Two identical plates form the hook that anchors the closing toggle. A latch holds it; released, it falls 39° and the breaker opens.

From the hook's 9.94 mm axle, y rearward, z up, latched:

- toggle pin, 7.94 mm: (39.2, −34.2)
- toggle's stop pin, 8.03 mm, fixed in both plates: (26.5, −12.0)
- latch roller, 16 mm, 4 mm wide with 0.3 mm chamfers: (20.2, 38.0), on an arm pivoted at (−8.1, 53.0) in an 11.5 mm sleeve
- post that ends the fall, 12 mm: (−11.7, −26.4)
- wall that stops the reset, 0.7° past latching: y = −23

While the hook is down, the roller rides on it, 52 mm from the axle. Each plate has the space from 3 to 7.7 mm beside the middle.

In a fault the toggle pushes the hook down with an estimated 2.5 kN, along a line 38 mm from the axle, shared by both plates. Life: 8,000 operations. Yearly: 6,000 plates.

The latch's roller decides the material. The toggle's 2.5 kN × 38 mm = 95 N·m is held 42 mm from the axle, so each plate's roller presses with 1.1 kN. On 3.4 mm of width that is 0.418 × √(1,100 × 206,000 / (3.4 × 8)) = 1,200 MPa. Only a hardened face bears it, hence case-hardened 16MnCr5, laser-cut, with bores and latching face ground.

That face leans 10° from the line through the axle and the roller's centre. Parallel to that line, it would only pull the latch's arm straight away from its pivot; the lean throws the roller out once the latch is free.

Beyond it, a rim of 44 mm radius spans about 39°. It keeps the roller lifted while the hook is down, and clears the latch's sleeve by almost 4 mm.

The plate is 4 mm thick and 22 mm deep across the axle's 10 mm hole. Half the moment, 48 N·m, bends it there with about 160 MPa. Straight webs join axle, toggle pin and stop pin. A rounded nose meets the wall on reset.

CAD program (build123d, mm):

```python
"""Hook plate. The toggle's anchor, drawn as latched: the trip latch's roller bears on the raked flank beside the rim."""

from math import acos, atan2, cos, degrees, dist, radians, sin
from build123d import *

ADD, CUT, KEEP = Mode.ADD, Mode.SUBTRACT, Mode.INTERSECT
ORIGIN, BOTH = (0, 0), (-1, 1)


def polar(centre, radius, angle):
    return centre[0] + radius * cos(radians(angle)), centre[1] + radius * sin(radians(angle))


def heading(start, end):
    return degrees(atan2(end[1] - start[1], end[0] - start[0]))


def swung(point, centre, angle):
    return polar(centre, dist(point, centre), heading(centre, point) + angle)


def seen_from(origin, point):
    return point[0] - origin[0], point[1] - origin[1]


def meet(a, reach_a, b, reach_b, hand):
    """Where a link from a meets a link from b: left (1) or right (-1) of the line from a to b."""
    span = dist(a, b)
    return polar(a, reach_a, heading(a, b) + hand * degrees(acos((reach_a**2 + span**2 - reach_b**2) / (2 * reach_a * span))))


FACE_PLATE_Y = 20
FACE_PLATE_T = 3
HOOK_AXIS = (46, 250)
POLE_AXIS = (128, 280)
OUTER_T = 4
POLE_ARM = 34
POLE_SWING = 50
TOGGLE_ARM_ANGLE = 205
TOGGLE_TOP, TOGGLE_TOP_CLOSED = (polar(POLE_AXIS, POLE_ARM, TOGGLE_ARM_ANGLE - a) for a in (0, POLE_SWING))
LOWER_LINK = 34
UPPER_LINK = 46
HOOK_ARM = 52
HOOK_RIM = 44
HOOK_RESET, HOOK_NOSE_R = 0.7, 5  # its spring draws it this far past the latch, until its nose meets the face plate
HOOK_NOSE = swung((FACE_PLATE_Y + FACE_PLATE_T + HOOK_NOSE_R, HOOK_AXIS[1] + 28), HOOK_AXIS, -HOOK_RESET)
ANCHOR_SET = meet(HOOK_AXIS, HOOK_ARM, TOGGLE_TOP_CLOSED, LOWER_LINK + UPPER_LINK - 0.55, -1)
KNEE_CLOSED = meet(ANCHOR_SET, LOWER_LINK, TOGGLE_TOP_CLOSED, UPPER_LINK, 1)  # 4.6 past dead centre
KNEE_STOP_SET = polar(polar(ANCHOR_SET, 22, heading(ANCHOR_SET, KNEE_CLOSED)), 13.05, heading(ANCHOR_SET, KNEE_CLOSED) + 90)
NOTCH_ANGLE = 62
NOTCH_RAKE = 10
LATCH_ROLLER_D = 16
LATCH_ROLLER_SET = polar(HOOK_AXIS, HOOK_RIM - 1, NOTCH_ANGLE)
HOOK_AXLE_D = 10


def side(x):
    return Plane.YZ.offset(x)


def discs(d, *centres, mode=ADD):
    with Locations(*centres):
        Circle(d / 2, mode=mode)


def outline(*corners, r=0, mode=ADD):
    """A polygon with its corners rounded by r, or by their own third number."""
    points = [c[:2] for c in corners]
    if sum(a[0] * b[1] - a[1] * b[0] for a, b in zip(points, points[1:] + points[:1])) < 0:
        points.reverse()
    shape = Face(Wire.make_polygon(points))
    for corner in corners:
        if radius := corner[2] if len(corner) > 2 else r:
            shape = shape.fillet_2d(radius, [shape.vertices().sort_by_distance((*corner[:2], 0))[0]])
    add(shape, mode=mode)


def web(a, radius_a, b, radius_b, mode=ADD):
    """Two round ends and the tangents between them: an arm, a link or a slot."""
    way, spread = heading(a, b), degrees(acos((radius_a - radius_b) / dist(a, b)))
    a1, a2, b1, b2 = (polar(p, r, way + s * spread) for p, r in ((a, radius_a), (b, radius_b)) for s in BOTH)
    add(Face(Wire([Edge.make_line(a1, b1), Edge.make_three_point_arc(b1, polar(b, radius_b, way), b2),
                   Edge.make_line(b2, a2), Edge.make_three_point_arc(a2, polar(a, -radius_a, way), a1)])), mode=mode)


def ease(sketch, radius):
    """Rounds the inside corners of a plate's outline."""
    face = sketch.face()
    fillet([v for v in face.outer_wire().vertices() if sum(face.is_inside(polar((v.X, v.Y), 0.1, a)) for a in range(5, 360, 20)) > 10], radius)


anchor, stop, roller = (seen_from(HOOK_AXIS, p) for p in (ANCHOR_SET, KNEE_STOP_SET, LATCH_ROLLER_SET))
flank = NOTCH_ANGLE + NOTCH_RAKE
touch = polar(roller, LATCH_ROLLER_D / 2 + 0.05, flank + 90)
with BuildPart() as hook:
    with BuildSketch(side(0)) as plate:
        outline((11, 0), (*polar(touch, -12, flank), 5), polar(touch, 12, flank), polar(ORIGIN, 60, 107), (-16, 28), (-5, 0))
        discs(2 * HOOK_RIM, ORIGIN, mode=KEEP)
        web(ORIGIN, 11, anchor, 9)
        web(ORIGIN, 10, stop, 8)
        web(stop, 7.5, anchor, 8.5)
        web(ORIGIN, 11, seen_from(HOOK_AXIS, HOOK_NOSE), HOOK_NOSE_R)
        ease(plate, 2)
        discs(HOOK_AXLE_D, ORIGIN, mode=CUT)
        discs(8, anchor, stop, mode=CUT)
    extrude(amount=OUTER_T)

result = hook.part
```
